Closes the rear of a 63 mm air cylinder, feeds it and stops its piston. Heights count outward from the barrel's end.
- Barrel: bore 63; four M8 threads on a 56.5 square. The screws measure 32 under a head of 12.5 x 24, which must sink 0.5 below the mounting face at 35.6.
- Mounting face: spigot 45 d11, 4 high.
- The piston's buffer (25 to 42 across) lands at -7.4; the piston must not be struck outside diameter 50.
- A 28 mm sleeve enters a floating seal, 36 across and 4.4 thick. The rod's tail, with a 26 mm nut flange, reaches 34.8.
- On one side: port G3/8 at 18.6, 10 off the middle; M5 x 0.5 needle at 12, 12.4 off the other way, closing a 2.5 mm duct.
- Switch slots 15.4 off the middle on the other three sides stay open.
- 10 bar, with 34 bar peaks; 75 mm square; 5,000 a year.

So many pockets and bosses, 5,000 times a year, call for die casting in A380, with turning, drilling and tapping only where parts fit or air passes.

The pilot is 62.95 mm across with an O-ring groove. Its end is the stop face, 50 mm across; outside that the rim falls back 0.5 mm, so the piston's edge is never struck. The 33 mm cavity runs to 35.3, which leaves the rod's tail 0.5 mm. The spigot stands over it, so the floor is still 3.3 mm thick. A groove 4.8 mm wide lets the cushion seal float by 0.4 mm.

Screw heads sit in counterbores 24.5 mm deep, with 11.1 mm of metal under them. Cored pockets keep the walls even. The deep ones open to the outer face, because space on the cylinder side would soften the air cushion. The outside has 0.7° of draft, and notches between ramped teeth continue the switch slots. Only the flat pad round the port and the needle, 51 x 33 mm, has no draft, so a side slide must form it.

The model, in build123d:

```python
"""Rear cap."""

import math
from build123d import *

BORE = 63
HALF = 37.5  # half of the 75 square
PATTERN = 56.5  # ISO 15552 TG
CORNER = PATTERN / 2
FLAT = 31.2  # the three set-back faces, from the axis
SPIGOT_SEAT = 45  # ISO 15552 B
SPIGOT_D = SPIGOT_SEAT - 0.1  # d11
EDGE = 0.4  # broken edges
LEAD = 0.5  # lead-in of seats
NEEDLE_THREAD = (5, 0.5)
G38 = (16.662, 1.337)  # ISO 228 G3/8
G38_CORE = 15.25
HEAD_L = 24
HEAD_SUNK = 0.5
HEAD_SEAT_D = 13.5
HEAD_SEAT_L = HEAD_L + HEAD_SUNK
SCREW_HOLE = 8.5
BLOCK_RIB_TOP = 33.6
BLOCK_RIB_W, BLOCK_RIB_ROOT_W = 20, 22.5
OUTLINE_R = 1
CAP_L = 35.6
CAP_HALF = 37.4  # at the parting line
CAP_DRAFT = 0.7
CAP_FLAT = FLAT + 0.3
TOOTH_TOP = 37.25
TOOTH_L = 12  # to where the 45 degree ramp starts
TOOTH_HALF_W, TOOTH_R = 11.2, 0.6
NOTCH_W = 8.4
PAD_W, PAD_L = 51, 33
PILOT_D, PILOT_L = BORE - 0.05, 7.4
PILOT_GROOVE_D, PILOT_GROOVE_W, PILOT_GROOVE_AT = 59.8, 2.7, 2.3  # for an O-ring 59 x 2
CAVITY_D = 33
STOP_D, RIM_BACK = 50, 0.5  # outside the stop face the rim falls back, so that nothing strikes the lip of the piston's seal groove
CUSHION_GROOVE_D, CUSHION_GROOVE_W, CUSHION_GROOVE_Z = 37, 4.8, 2 - PILOT_L
POCKET_DRAFT, POCKET_EDGE_R = 1.3, 0.8  # cored pockets keep the walls even
POCKET_R, POCKET_W, DEEP_FLOOR = 27.2, 7.6, 0  # they open to the outer face, so that they add no air to the cushion
DEEP_POCKETS = [(50, 18), (112, 46), (202, 46), (292, 17)]  # first angle, sweep
SIDE_POCKET_R, SIDE_POCKET_L, SIDE_POCKET_W, SIDE_POCKET_FLOOR = 26.4, 9.5, 6, 9.5  # where the set-back faces leave less room
WELL_D, WELL_FLOOR = 5, 7  # in the stop face, where no core from outside reaches; 1.7 cm3 in all
WELLS = [(25, -37), (25, -12), (25, 14), (23, 90), (23, 180), (23, 270)]  # radius, angle
CRESCENT_R, CRESCENT_X, CRESCENT_L, CRESCENT_FLOOR = 32.7, 35.5, 42, 6.5
TOOTH_POCKET_L, TOOTH_POCKET_FLOOR = 18, 10
FACE_WELL, FACE_WELL_D, FACE_WELL_FLOOR = (20.3, 27.9), 3.5, 8.5
RECESS_R, RECESS_X = 23.3, 34
RECESSES = [(-16.5, -2, 29.5), (0.3, 6.6, 9.5), (9, 16.5, 18.5)]  # from y, to y, z of the floor
PORT_Y, PORT_Z = -10, CAP_L - 17
PORT_THREAD_L, PORT_CORE_L = 12, 16.5
THROAT_D, THROAT_END = 10, 6
NEEDLE_Y, NEEDLE_Z = 12.4, PORT_Z - 6.6
RETAINER_SEAT_D, RETAINER_L = 8, 3
NEEDLE_BORE_D, NEEDLE_BORE_L, NEEDLE_LEAD = 7, 9.5, 0.3
NEEDLE_THREAD_L = 8
NEEDLE_SEAT_X = 15
DUCT_D, DUCT_X, DUCT_SEAT_END = 2.5, 18.5, 4
REAR_SPIGOT_L = 4  # ISO 15552 VA
REAR_SPIGOT_BORE, REAR_SPIGOT_FLOOR = 37, CAP_L + 3
REAR_CAVITY_FLOOR = 35.3  # clears the rod's end with the buffer pressed flat
UP = (Align.CENTER, Align.CENTER, Align.MIN)
DOWN = (Align.CENTER, Align.CENTER, Align.MAX)
SLOTTED_SIDES = (0, 90, 180)  # +y, -x and -y of a piece; +x is the port face


def tan(degrees):
    return math.tan(math.radians(degrees))


def half_section(points, fillets=()):
    """Half of a turned shape from (diameter, z) points; fillets: (number of the point, radius)."""
    with BuildSketch(Plane.XZ) as section:
        with BuildLine():
            Polyline(*[(d / 2, z) for d, z in points], close=True)
        make_face()
        for k, radius in fillets:
            fillet(section.vertices().sort_by_distance((points[k][0] / 2, points[k][1], 0))[0], radius)
    return section.sketch


def port_face(y, z):
    """A plane on the port face, looking out of it."""
    return Plane((HALF, y, z), x_dir=(0, 1, 0), z_dir=(1, 0, 0))


def lobed_outline(half, flat, ribs=False):
    """Four lobes round the corner screws, a flat port face and three faces that are set back."""
    with BuildSketch() as outline:
        with Locations(((CORNER - flat) / 2, 0)):
            Rectangle(CORNER + flat, 2 * flat)
        Rectangle(half, PATTERN, align=(Align.MIN, Align.CENTER))
        with GridLocations(PATTERN, PATTERN, 2, 2):
            Circle(half - CORNER)
        for side in SLOTTED_SIDES if ribs else ():
            Polygon((BLOCK_RIB_ROOT_W / 2, flat), (BLOCK_RIB_W / 2, BLOCK_RIB_TOP), (-BLOCK_RIB_W / 2, BLOCK_RIB_TOP), (-BLOCK_RIB_ROOT_W / 2, flat), align=None, rotation=side)
        fillet(outline.vertices().filter_by(lambda v: max(abs(v.X), abs(v.Y)) < BLOCK_RIB_TOP + 0.1 and math.hypot(v.X, v.Y) < CORNER * 1.5), OUTLINE_R)
    return outline.sketch


def cap_body(low=0, high=CAP_L):
    """The outside of the cap, from z = low to high: the drafted lobed body and the ramped teeth between the sensor slots."""
    root = CAP_FLAT - 1.5
    teeth = [(-TOOTH_HALF_W, TOOTH_HALF_W), (TOOTH_HALF_W + NOTCH_W, CORNER), (-CORNER, -TOOTH_HALF_W - NOTCH_W)]
    levels = [(low, TOOTH_TOP), (TOOTH_L, TOOTH_TOP - TOOTH_L * tan(CAP_DRAFT)), (TOOTH_L + TOOTH_TOP - root - 0.5, root + 0.5 - TOOTH_L * tan(CAP_DRAFT))]
    with BuildPart() as one_side:
        for left, right in teeth:
            for z, top in levels:
                with BuildSketch(Plane.XY.offset(z)):
                    with Locations(((left + right) / 2, root)):
                        Rectangle(right - left - 2 * z * tan(CAP_DRAFT), top - root, align=(Align.CENTER, Align.MIN))
            loft(ruled=True)
        fillet(one_side.edges().filter_by(lambda e: e.center().Y > root + 1 and e.center().Z > low + 1 and abs(e.center().X) < TOOTH_HALF_W + NOTCH_W + 1), TOOTH_R)
    with BuildPart() as body:
        grow = -low * tan(CAP_DRAFT)
        extrude(lobed_outline(CAP_HALF + grow, CAP_FLAT + grow).moved(Pos(0, 0, low)), high - low, dir=(0, 0, 1), taper=CAP_DRAFT)
        with Locations(*[Rotation(0, 0, side) for side in SLOTTED_SIDES]):
            add(one_side.part)
    return body.part


def cored(plan, floor):
    """A drafted pocket with a round floor edge, from its plan down to z = floor."""
    depth = floor - plan.bounding_box().min.Z
    with BuildPart() as pocket:
        extrude(plan, depth, taper=POCKET_DRAFT)
        fillet(pocket.edges().group_by(Axis.Z)[-1 if depth > 0 else 0], POCKET_EDGE_R)
    return pocket.part


def cap_pockets():
    """What is cored out of a cap from the barrel's side: seven small wells, one of which leads to the needle, and pockets outside the bore."""
    with BuildPart() as pockets:
        with BuildSketch(Plane.XY.offset(-PILOT_L - 1), mode=Mode.PRIVATE) as wells:
            with Locations((DUCT_X, NEEDLE_Y), *[Rot(0, 0, angle) * Pos(radius, 0) for radius, angle in WELLS]):
                Circle(WELL_D / 2)
        add([cored(well, WELL_FLOOR) for well in wells.sketch.faces()])
        face = Plane.XY.offset(-1)
        with BuildSketch(face, mode=Mode.PRIVATE) as plan:
            Rectangle(CRESCENT_X, CRESCENT_L, align=(Align.MIN, Align.CENTER))
            Circle(CRESCENT_R, mode=Mode.SUBTRACT)
            fillet(plan.vertices(), 1.5)
        add(cored(plan.sketch, CRESCENT_FLOOR))
        with BuildSketch(face, mode=Mode.PRIVATE) as tooth, Locations((0, (CRESCENT_R + CRESCENT_X) / 2)):
            SlotOverall(TOOTH_POCKET_L, CRESCENT_X - CRESCENT_R)
        with BuildSketch(face, mode=Mode.PRIVATE) as wells, Locations(FACE_WELL, (-FACE_WELL[0], FACE_WELL[1])):
            Circle(FACE_WELL_D / 2)
        one_side = [cored(tooth.sketch, TOOTH_POCKET_FLOOR), *[cored(well, FACE_WELL_FLOOR) for well in wells.sketch.faces()]]
        with Locations(*[Rotation(0, 0, side) for side in SLOTTED_SIDES]):
            add(one_side)
    return pockets.part


def cap_recesses():
    """What is cored out of a cap's outer face: deep beside the screws, and less so on the slotted sides and round the port and the needle."""
    mouth = Plane.XY.offset(CAP_L + 1)
    with BuildPart() as recesses:
        for start, sweep in DEEP_POCKETS:
            with BuildSketch(mouth, mode=Mode.PRIVATE) as plan:
                with BuildLine(mode=Mode.PRIVATE) as middle:
                    CenterArc((0, 0), POCKET_R, start, sweep)
                SlotArc(middle.wire(), POCKET_W)
            add(cored(plan.sketch, DEEP_FLOOR))
        with BuildSketch(mouth, mode=Mode.PRIVATE) as plan, Locations((0, SIDE_POCKET_R)):
            SlotOverall(SIDE_POCKET_L, SIDE_POCKET_W)
        side_pocket = cored(plan.sketch, SIDE_POCKET_FLOOR)
        with Locations(*[Rotation(0, 0, side) for side in SLOTTED_SIDES]):
            add(side_pocket)
        for low, high, floor in RECESSES:
            with BuildSketch(mouth, mode=Mode.PRIVATE) as plan:
                with Locations((0, low)):
                    Rectangle(RECESS_X, high - low, align=Align.MIN)
                Circle(RECESS_R, mode=Mode.SUBTRACT)
                fillet(plan.vertices(), 2)
            add(cored(plan.sketch, floor))
    return recesses.part


PILOT_PROFILE = [
    (STOP_D, -PILOT_L), (PILOT_D - 1.6, RIM_BACK - PILOT_L), (PILOT_D, RIM_BACK - PILOT_L + 0.8), (PILOT_D, -PILOT_GROOVE_AT - PILOT_GROOVE_W),
    (PILOT_GROOVE_D, -PILOT_GROOVE_AT - PILOT_GROOVE_W), (PILOT_GROOVE_D, -PILOT_GROOVE_AT), (PILOT_D, -PILOT_GROOVE_AT), (PILOT_D, 0)]


def end_cap(cavity_floor):
    """A cap without its outer spigot: pilot, cushion cavity, port, needle seat and screw holes."""
    with BuildPart() as cap:
        add(cap_body())
        chamfer(cap.edges().group_by(Axis.Z)[-1], EDGE)
        with Locations((HALF, 0, 0)):
            Box(2, PAD_W, PAD_L, align=(Align.MAX, Align.CENTER, Align.MIN))
        revolve(half_section([(0, -PILOT_L), *PILOT_PROFILE, (0, 0)]), Axis.Z)
        add([cap_pockets(), cap_recesses()], mode=Mode.SUBTRACT)
        with Locations(Plane((0, 0, -PILOT_L), z_dir=(0, 0, -1))):
            CounterSinkHole(CAVITY_D / 2, CAVITY_D / 2 + LEAD, cavity_floor + PILOT_L, 90)
        with Locations((0, 0, CUSHION_GROOVE_Z)):
            Cylinder(CUSHION_GROOVE_D / 2, CUSHION_GROOVE_W, align=UP, mode=Mode.SUBTRACT)
        with Locations((0, 0, CAP_L)), GridLocations(PATTERN, PATTERN, 2, 2):
            CounterBoreHole(SCREW_HOLE / 2, HEAD_SEAT_D / 2, HEAD_SEAT_L)
        with Locations(port_face(PORT_Y, PORT_Z)):  # ISO 228 G3/8 port
            CounterSinkHole(G38[0] / 2, G38[0] / 2 + 0.2, PORT_THREAD_L, 90)
            Hole(G38_CORE / 2, PORT_CORE_L)
            Hole(THROAT_D / 2, HALF - THROAT_END)
            with Locations((0, 0, THROAT_END - HALF)):
                Cone(0, THROAT_D / 2, THROAT_D / 2 * tan(20), align=DOWN, mode=Mode.SUBTRACT)
        with Locations(port_face(NEEDLE_Y, NEEDLE_Z)):
            CounterSinkHole(RETAINER_SEAT_D / 2, RETAINER_SEAT_D / 2 + 0.3, RETAINER_L, 90)
            with Locations((0, 0, -RETAINER_L)):  # lead-in for the O-ring
                CounterSinkHole(NEEDLE_BORE_D / 2, NEEDLE_BORE_D / 2 + NEEDLE_LEAD, NEEDLE_BORE_L - RETAINER_L, 90)
            Hole(NEEDLE_THREAD[0] / 2, NEEDLE_BORE_L + NEEDLE_THREAD_L)
            Hole((NEEDLE_THREAD[0] - NEEDLE_THREAD[1]) / 2, HALF - NEEDLE_SEAT_X)
            Hole(DUCT_D / 2, HALF - DUCT_SEAT_END)  # the seat, open to the cavity
        with Locations((DUCT_X, NEEDLE_Y, WELL_FLOOR)):  # the duct from the cylinder to the needle
            Cylinder(DUCT_D / 2, NEEDLE_Z - WELL_FLOOR, align=UP, mode=Mode.SUBTRACT)
    return cap.part


with BuildPart() as cap:
    add(end_cap(REAR_CAVITY_FLOOR))
    with Locations((0, 0, CAP_L)):
        Cylinder(SPIGOT_D / 2, REAR_SPIGOT_L, align=UP)  # ISO 15552 centring spigot
    chamfer(cap.edges().sort_by(Axis.Z)[-1], LEAD)
    with Locations((0, 0, REAR_SPIGOT_FLOOR)):
        Cylinder(REAR_SPIGOT_BORE / 2, REAR_SPIGOT_L, align=UP, mode=Mode.SUBTRACT)

result = cap.part
```
